The inner half of a toy robot's right shin holds the nuts for the knee and ankle bolts. Datum: knee axis on the parting plane; x toward the other leg, y back, z up; mm.

- Thigh tongue at z 0, 6 thick; foot tongue at z −63, 4 thick; both of radius 9.7 and centred on x 0.
- Nuts: 12.6 across, 9.5 long, right-handed; mouths at x 5 (knee) and 3.5 (ankle). Two dogs at the mouth, 1.1 high, 3 and 4.4 wide, set their angle. Bolts: 9 across.
- A cap with a plug 1.4 long covers the ankle's nut.
- Outer half: bosses 4.5 across at (y 5.5, z −19) and (3, −43), tips at x −3 and −2; screws 2.3 × 8, driven from this side. Its sockets for this half's pins: 2 across at (y 9, z −29) and (−5.4, −44.5), open at x 0.
- Armour nut along y at z −22: tube 12.6, flange 13.4 high, 17 wide, y −8 to −6.2.
- The shin guard, which that nut holds, has a peg along y at z −38: 4 across, tip at y −9.
- A leaf spring 17.6 × 0.9 faces each tongue.
- Joint torque: 0.25 N m.
- Yearly: 100,000.

The pivots, their nuts and the screws lie along x, so this half is an ABS injection moulding drawn that way, with walls of 1.3 mm.

A round lug at each end reaches from the tongue to x 14.5. The lugs start at x 3.15 and 2.15, which leaves 0.15 mm beside each tongue. The nut pockets are 12.66 mm across at their floors. The knee's is 9.5 mm deep and ends flush with its nut; the ankle's is 11 mm deep and leaves 1.5 mm for the cap's plug. The floors are 1.85 and 1.35 mm thick, and the dogs drop into notches in them. The thread is right-handed on both legs, so these notches don't mirror those of the left shin.

Tubes with 5 mm wells take the screws' heads, and two pins line up the shells. A ribbed slot traps half of the armour nut's flange. Ledges behind each tongue carry the springs' ends.

The model, in build123d:

```python
"""Right shin inner."""

import math
from functools import cache, partial
from build123d import *

SIDE, FACE, PLAN = Plane.YZ, Plane.XZ, Plane.XY  # h runs to the figure's left, forward, and up
FAR = 150  # beyond every piece
WALL = 1.3
RIB = 1.1
DRAFT = 1
BORE_DRAFT = 0.7
PLAY, CAGE_PLAY = 0.3, 0.15  # on the diameter of what turns, and on each side of a trapped flange
CEMENT = 0.06  # play on the diameter of pins that are solvent-cemented
LEAD_IN = 0.5
CLEAR_D = 2.6
BOSS_D = 4.6
WELL_D = 5
TUBE_D = 7.4
BOSS_SPIGOT, SCREW_SEAT = 1, 2.5  # both from where the halves meet
DOWEL_D, DOWEL_L = 2, 2.5  # line up the halves of a limb or a spigot
THREAD_PITCH = 2.5
EYE_D, FORK_PLAY = 9.2, 0.15  # the pivot holes of knees, ankles and elbows, and the play on each side of their tongues
LEAF_L = 17.6
LEAF_END_W = 4
LEAF_T = 0.9
LEAF_SPAN = 15.2
LEAF_GAP, LEDGE_END, LEDGE_DEPTH = 1.95, 10, 4.6  # from the notched rim to the leaf; how far the ledges reach along it and away from the rim
NOSE_W = 1.5
NOSE_L = 4
NUT_D, NUT_L = 12.6, 9.5
NUT_DOGS = {1: 3, -1: 4.4}
NUT_ENTRY = 1.65
FLANGE_T = 1.8
SHIN_NUT_L, SHIN_NUT_FLANGE, SHIN_NUT_FLANGE_Z = 20.5, (13.4, 17), -17
SHIN_L = 63
TONGUE_T, LUG_R, FORK_FLOOR = 3, 9.7, 10  # half the thickness of the knee's tongue
SLOT_T = TONGUE_T + FORK_PLAY
SHIN_ROWS = [(FORK_FLOOR - SHIN_L, -11.5, 11.5, -13, 13, 3.2), (-45, -12, 13, -14.3, 14.3, 2.8), (-30, -13, 16.5, -16.3, 16.3, 2.7), (-17, -13, 15.5, -16, 16, 2.7), (-FORK_FLOOR, -11.5, 12.5, -14.5, 14.5, 3)]
LUG_FACE, LUG_SEAT = 14.5, 9.3
ANKLE_LEDGE = [(-11.2, 5.5), (11.2, 5.5), (11.2, FORK_FLOOR + 1), (-11.2, FORK_FLOOR + 1)]
KNEE_NUT = LUG_FACE - NUT_L
ANKLE_NUT = 3.5
SHIN_SCREWS, SHIN_DOWELS = [(5.5, -19, 4), (3, -43, 3)], [(9, -29), (-5.4, -44.5)]
SHIN_BOLT_Z, SHIN_BOLT_SEAT = -22, 24.5
SHIN_PEG_Z, SHIN_PEG_D = -38, 4
SHIN_PANEL = [(-3, -13), (9, -13), (12, -30), (8, -47), (-1, -47), (1, -32)]
SHIN_LINES = [(-11, -40), (-7, -42.5), (-3, -42)], [(-11, -46), (-7, -48.5), (-3, -48.5)]
FOOT_TONGUE_T = 2
ANKLE_SLOT_T = FOOT_TONGUE_T + FORK_PLAY


def tan(angle):
    return math.tan(math.radians(angle))


def flip(corners):
    """The same outline on the other side of the middle."""
    return [(-u, *rest) for u, *rest in corners]


def pair(*outlines):
    return [*outlines, *map(flip, outlines)]


def rect(u0, v0, u1, v1):
    return [(u0, v0), (u1, v0), (u1, v1), (u0, v1)]


def band(line, width):
    """A strip along a bent line."""
    points = [Vector(p) for p in line]
    normals = [(b - a).normalized().cross(Vector(0, 0, 1)) for a, b in zip(points, points[1:])]
    mitres = [(m + n) / (1 + m.dot(n)) * (width / 2) for m, n in zip(normals[:1] + normals, normals + normals[-1:])]
    return [(q.X, q.Y) for q in [p + m for p, m in zip(points, mitres)] + [p - m for p, m in zip(points, mitres)][::-1]]


def outline(corners, inset=0):
    """The face inside corners (u, v, bow), drawn in by inset. bow: how far the side to the next corner arches outward."""
    points, bows = [Vector(c[:2]) for c in corners], [(*c, 0)[2] for c in corners]
    sides = list(zip(points, points[1:] + points[:1]))
    turn = math.copysign(1, sum(a.cross(b).Z for a, b in sides))
    normals = [(b - a).normalized().cross(Vector(0, 0, turn)) for a, b in sides]
    spreads = [2 * turn * math.degrees(math.atan(2 * bow / (b - a).length)) for (a, b), bow in zip(sides, bows)]
    meeting = [(normals[k - 1].rotate(Axis.Z, spreads[k - 1]), normals[k].rotate(Axis.Z, -spreads[k])) for k in range(len(points))]
    moved = [p - (m + n) * (inset / (1 + m.dot(n))) for p, (m, n) in zip(points, meeting)]
    edges = [Edge.make_three_point_arc(p, (a + b) / 2 + n * (bow - inset), q) if bow else Edge.make_line(p, q)
             for p, q, (a, b), n, bow in zip(moved, moved[1:] + moved[:1], sides, normals, bows)]
    return Face(Wire(edges))


def pad(plane, corners, h0, h1, draft=DRAFT, inset=0):
    """An outline, true at h0, raised to h1 with draft; a negative draft widens it."""
    with BuildPart() as body:
        if draft:
            loft([plane.offset(h0) * outline(corners, inset), plane.offset(h1) * outline(corners, inset + abs(h1 - h0) * tan(draft))], ruled=True)
        else:
            extrude(plane.offset(h0) * outline(corners, inset), abs(h1 - h0), dir=plane.z_dir * (h1 - h0))
    return body.solid()


def post(plane, at, d, h0, h1, draft=BORE_DRAFT):
    """A round boss or hole, d across at h0."""
    foot = Plane(plane.from_local_coords((*at, h0)), x_dir=plane.x_dir + plane.y_dir * 0.3, z_dir=plane.z_dir * (h1 - h0))
    if draft:
        return Solid.make_cone(d / 2, d / 2 - abs(h1 - h0) * tan(draft), abs(h1 - h0), foot)
    return Solid.make_cylinder(d / 2, abs(h1 - h0), foot)


def mouth(plane, at, d, h, way, size=0.4):
    """The lead-in chamfer of a hole that goes from h along way."""
    return post(plane, at, d + 2 * size, h, h + way * 2 * size, 45)


def pin(plane, at, d, h0, h1, size=0.3):
    """A pin, d across at h0, with a lead-in at its tip."""
    back = h1 - math.copysign(size, h1 - h0)
    return post(plane, at, d, h0, back) + post(plane, at, d - 2 * abs(back - h0) * tan(BORE_DRAFT), back, h1, 45)


def even(rows, count):
    """Rows at even steps, on curves that pass through the given ones and never overshoot them."""
    steps = [math.hypot(b[0] - a[0], max(abs(b[1] - a[1]), abs(b[2] - a[2]))) for a, b in zip(rows, rows[1:])]
    rates = [[(v - u) / h for u, v in zip(a, b)] for a, b, h in zip(rows, rows[1:], steps)]
    slopes = [rates[0], *([2 * p * q / (p + q) if p * q > 0 else 0 for p, q in zip(a, b)] for a, b in zip(rates, rates[1:])), rates[-1]]
    out = []
    for i in range(count):
        s, k = i * sum(steps) / (count - 1), 0
        while k < len(steps) - 1 and s > steps[k]:
            s, k = s - steps[k], k + 1
        t, h = s / steps[k], steps[k]
        out.append([(1 + 2 * t) * (1 - t) ** 2 * a + t * (1 - t) ** 2 * h * p + t * t * (3 - 2 * t) * b + t * t * (t - 1) * h * q
                    for a, b, p, q in zip(rows[k], rows[k + 1], slopes[k], slopes[k + 1])])
    return out


def level(parting, z):
    """The height at z of a parting line given as rising points (z, h)."""
    for (z0, h0), (z1, h1) in zip(parting, parting[1:]):
        if z < z1:
            return h0 + (h1 - h0) * max(z - z0, 0) / (z1 - z0)
    return parting[-1][1]


FLAT = ((0, 0),)


def arch(plane, row, base, tilt):
    """One section of a dome: a rounded arch over u0 to u1 whose feet run on below the parting."""
    z, u0, u1, top, fullness = row
    turns = [math.pi * k / 12 for k in range(7)]
    wide, high = [math.cos(t) ** (2 / fullness) for t in turns[:-1]] + [0], [math.sin(t) ** (2 / fullness) for t in turns]
    quarter = [(1, -2 * high[1]), (1, -high[1]), *zip(wide, high)]
    half, rise = (u1 - u0) / 2 * 6 / (5 + wide[1]), (top - base) * 3 / (2 + high[5])
    lean = min(1.5 * tan(DRAFT) * abs(rise), 0.3 * half)
    poles = [plane.from_local_coords(((u0 + u1) / 2 + a * (half - lean * b), z + tilt * abs(rise) * b, base + rise * b)) for a, b in quarter + flip(quarter[-2::-1])]
    curve = Edge.make_bspline(poles, [0] * 3 + list(range(len(poles) - 2)) + [len(poles) - 3] * 3, 3)
    return Wire([curve, Edge.make_line(poles[-1], poles[0])])


@cache
def dome(plane_is_side, rows, side, parting, wall):
    """See form()."""
    fine = even([(z, u0, u1, h1 if side > 0 else h0, n if not isinstance(n, tuple) else n[side > 0]) for z, u0, u1, h0, h1, n in rows], 80)
    low, high, moved = rows[0][0] + wall, rows[-1][0] - wall, []
    for k, (z, u0, u1, top, n) in enumerate(fine):
        a, b = fine[max(k - 3, 0)], fine[min(k + 3, len(fine) - 1)]
        d0, d1, dh = (wall * min(math.hypot(1, (b[i] - a[i]) / (b[0] - a[0])), 3 if wall > 0 else 1.5) for i in (1, 2, 3))
        moved.append([z, u0 + d0, u1 - d1, top - side * dh, n])
    kept = [r for r in moved if low + 0.2 < r[0] < high - 0.2 and r[2] - r[1] > 1.5 and side * (r[3] - level(parting, r[0])) > 0.8]
    if kept[0][0] < low + 2 + abs(wall):
        kept.insert(0, [low, *kept[0][1:]])
    if kept[-1][0] > high - 2 - abs(wall):
        kept.append([high, *kept[-1][1:]])
    count = min(max(round((high - low) / 4), 10), 18)
    sections = [arch(SIDE if plane_is_side else FACE, row, level(parting, row[0]), 1.5 * tan(DRAFT) * (1 - 2 * k / (count - 1)))
                for k, row in enumerate(even(kept if wall else fine, count))]
    return Solid.make_loft(sections)


def form(plane, rows, side, parting=FLAT):
    """The smooth skin of a half shell through rising rows (z, u0, u1, h0, h1, fullness), on one side of its parting.
    A symmetric body has rows (z, half width, back, front, fullness). Fullness 2 is an ellipse and 5 nearly square.
    The result gives the body that lies a given wall inside the skin."""
    rows = [row if len(row) == 6 else (row[0], -row[1], row[1], -row[2], *row[3:]) for row in rows]
    return partial(dome, plane is SIDE, tuple(rows), side, tuple(parting))


def beyond(plane, side, parting=FLAT):
    """All that lies on the other side of a parting line."""
    line = [(-FAR, parting[0][1]), *(parting if len(parting) > 1 else ()), (FAR, parting[-1][1]), (FAR, -side * FAR), (-FAR, -side * FAR)]
    if plane is SIDE:
        return pad(FACE, [(h, z) for z, h in line], -FAR, FAR, 0)
    return pad(SIDE, [(-h, z) for z, h in line], -FAR, FAR, 0)


def cut(*solids):
    add(list(solids), mode=Mode.SUBTRACT)


def within(body, solids):
    around = Solid.make_box(4 * FAR, 4 * FAR, 4 * FAR, Plane((-2 * FAR,) * 3)).cut(body)
    return [piece for solid in solids for piece in solid.cut(around).solids()]


def emboss(skin, height, *prisms):
    """Plates that follow the skin and stand proud of it."""
    add(within(skin(-height), prisms))


def engrave(skin, depth, *prisms):
    """Grooves and panels whose floor follows the skin."""
    cut(*[piece for prism in prisms for piece in prism.cut(skin(depth)).solids()])


def stand(skin, *solids):
    """Bosses and ribs that run from the parting up into the wall."""
    add(within(skin(WALL / 2), solids))


def socket(plane, at, outer, bore, h, side, reach=30):
    """A boss that is cored down to the wall, for a screw or a pin."""
    end = h + side * reach
    return post(plane, at, outer, h, end, -BORE_DRAFT).cut(post(plane, at, bore, h, end), mouth(plane, at, bore, h, side, 0.3))


def facing(plane, at, h, side, hand=1):
    """A place on a plane of the left side, with z along side; hand -1 gives its mirror image."""
    origin, way = plane.from_local_coords((*at, h)), plane.z_dir * side
    origin, way = Vector(hand * origin.X, origin.Y, origin.Z), Vector(hand * way.X, way.Y, way.Z)
    return Plane(origin, x_dir=Vector(0, 0, 1).cross(way), z_dir=way).location


def screw_tubes(plane, screws, side):
    """Tubes that take the screws' heads, in the other half."""
    return [post(plane, (u, v), TUBE_D, h, h + side * 40, -DRAFT) for u, v, h in screws]


def screw_holes(plane, screws, side):
    """Well, clearance hole, and the recess for the other half's boss."""
    holes = []
    for u, v, h in screws:
        seat = h + side * SCREW_SEAT
        holes += [post(plane, (u, v), WELL_D, seat, seat + side * 40, -DRAFT), post(plane, (u, v), CLEAR_D, h, seat, 0), post(plane, (u, v), BOSS_D, h + side * BOSS_SPIGOT, h, -5)]
    return holes


def dowels(plane, spots, side, parting=FLAT):
    """Sockets in the half on side 1, and posts with pins in the other."""
    if side > 0:
        return [socket(plane, at, DOWEL_D + 2 * RIB, DOWEL_D, level(parting, at[1]), 1, 20) for at in spots]
    return [post(plane, at, DOWEL_D + 0.8, h, h - 20, -DRAFT) + pin(plane, at, DOWEL_D - CEMENT, h, h + DOWEL_L) for at in spots for h in [level(parting, at[1])]]


def advanced(depth):
    """The screw motion that takes a bolt so far in."""
    return Pos(0, 0, -depth) * Rot(0, 0, -360 * depth / THREAD_PITCH)


def nut_place(seat, depth):
    """Where a nut lies whose mouth is so deep under the head of a bolt."""
    return seat * advanced(depth + NUT_ENTRY) * Pos(0, 0, NUT_ENTRY) * Rot(0, 0, 90)


def nut_pocket(place, floor):
    """The pocket for a nut at place, and the bolt's hole and the notches for the nut's dogs through a floor so thick."""
    dogs = [pad(PLAN, rect(-w / 2 - 0.1, -s * 4, w / 2 + 0.1, -s * (NUT_D / 2 + 0.1)), -0.2, floor, 0) for s, w in NUT_DOGS.items()]
    room = [post(PLAN, (0, 0), NUT_D + CEMENT, 0, -NUT_L - 2, -BORE_DRAFT), *within(post(PLAN, (0, 0), NUT_D + CEMENT - 0.04, -1, 3, 0), dogs), post(PLAN, (0, 0), EYE_D, floor, -1, -BORE_DRAFT)]
    return [place * solid for solid in room]


def cage(plane, u0, v0, u1, v1, side, h=0, reach=30):
    """Four ribs round a slot that traps a flange, with a lead-in."""
    room = rect(u0, v0, u1, v1)
    ribs = pad(plane, room, h, h + side * reach, -BORE_DRAFT, -RIB - 0.1) - pad(plane, room, h, h + side * reach, BORE_DRAFT, -CAGE_PLAY)
    return ribs - pad(plane, room, h, h + side * 1.2, 25, -CAGE_PLAY - 0.4)


def leaf_ledges(rim, z, way, side, reach=LEDGE_END):
    """Two ribs that carry the ends of a click spring. It lies along way from an axis at z, outside a rim of that radius."""
    return [pad(SIDE, rib, -2.5 * side, 18 * side, -BORE_DRAFT) for rib in pair(rect(LEAF_SPAN / 2, z + way * (rim + 1.2), reach, z + way * (rim + LEDGE_DEPTH)))]


def leaf_room(rim, z, way, side):
    """The slots for the ends of a click spring, and the window that guides its nose."""
    ends = rect(-LEAF_L / 2 - 0.1, z + way * (rim + LEAF_GAP - 0.2), LEAF_L / 2 + 0.1, z + way * (rim + LEAF_GAP + LEAF_T))
    window = rect(-NOSE_W / 2 - 0.05, z + way * (rim - 0.5), NOSE_W / 2 + 0.05, z + way * (rim + LEAF_GAP))
    return [pad(SIDE, ends, -side * 3, side * (LEAF_END_W / 2 + 0.2), 0), pad(SIDE, window, -side * 3, side * (NOSE_L / 2 + 0.1), 0)]


def shifted(corners, du, dv):
    return [(u + du, v + dv, *rest) for u, v, *rest in corners]


def lug_outline(radius, z, way, strap=6):
    """A round lug about (0, z) with a strap that runs along way into its shell."""
    waist = math.sqrt(radius ** 2 - strap ** 2)
    return [(-strap, z + way * (radius + 1.4)), (-strap, z + way * waist, radius + waist), (strap, z + way * waist), (strap, z + way * (radius + 1.4))]


def lug(radius, z, way, slot_face, face):
    """A lug between two faces, with a lead-in toward the slot."""
    back = slot_face + math.copysign(LEAD_IN, face)
    with BuildPart() as body:
        loft([SIDE.offset(h) * outline(lug_outline(radius, z, way), inset) for h, inset in [(slot_face, LEAD_IN), (back, 0), (face, abs(face - back) * tan(DRAFT))]], ruled=True)
    return body.solid()


def shin_notches():
    """Half-round seats for the nut's tube and the guard's peg."""
    return [post(FACE, (0, SHIN_BOLT_Z), NUT_D + 0.1, SHIN_BOLT_SEAT - WALL - SHIN_NUT_L, 16, 0), post(FACE, (0, SHIN_PEG_Z), SHIN_PEG_D + PLAY, 8, 16, 0)]


SHIN_LUGS = [(0, -1, SLOT_T), (-SHIN_L, 1, ANKLE_SLOT_T)]  # the axis, the way into the shin, and half the slot


def shin_half(side):
    """The shell that both halves of a shin start from, with a lug and a click spring's seat at each end, and the cage for the nut."""
    skin, flange, high = form(SIDE, SHIN_ROWS, side), WALL - SHIN_NUT_FLANGE_Z - SHIN_BOLT_SEAT, SHIN_NUT_FLANGE[0] / 2
    with BuildPart() as half:
        add(skin(0))
        emboss(skin, 0.8, pad(SIDE, SHIN_PANEL, side * 4, side * 18))
        engrave(skin, 0.35, *[pad(SIDE, band(line, 0.7), side * 4, side * 18, -0.6) for line in SHIN_LINES])
        add([*[lug(LUG_R, z, way, side * slot_t, side * LUG_FACE) for z, way, slot_t in SHIN_LUGS], pad(SIDE, shifted(ANKLE_LEDGE, 0, -SHIN_L), side * ANKLE_SLOT_T, side * 6)])
        cut(skin(WALL))
        stand(skin, *[rib for z, way, _ in SHIN_LUGS for rib in leaf_ledges(LUG_R, z, way, side, 13)])
        cut(beyond(SIDE, side))
        stand(skin, cage(SIDE, flange - FLANGE_T, SHIN_BOLT_Z - high, flange, SHIN_BOLT_Z + high, side), *dowels(SIDE, SHIN_DOWELS, side))
        cut(*shin_notches(), *[room for z, way, _ in SHIN_LUGS for room in leaf_room(LUG_R, z, way, side)])
    return half.part


@cache
def shin_inner():
    with BuildPart() as half:
        add(shin_half(-1))
        stand(form(SIDE, SHIN_ROWS, -1), *screw_tubes(SIDE, SHIN_SCREWS, -1))
        cut(*screw_holes(SIDE, SHIN_SCREWS, -1))
    return half.part


def shin_nuts(hand):
    return [(nut_place(facing(SIDE, (0, z), LUG_SEAT, 1, hand), LUG_SEAT + floor), floor - slot_t, LUG_FACE - floor) for (z, _, slot_t), floor in zip(SHIN_LUGS, (KNEE_NUT, ANKLE_NUT))]


shell = mirror(shin_inner(), Plane.YZ)
nuts = shin_nuts(-1)

with BuildPart() as half:
    add(shell)
    for place, floor, depth in nuts:
        cut(*nut_pocket(place, floor), place * mouth(PLAN, (0, 0), NUT_D + 0.3, -depth, 1, 0.3))

result = half.part
```
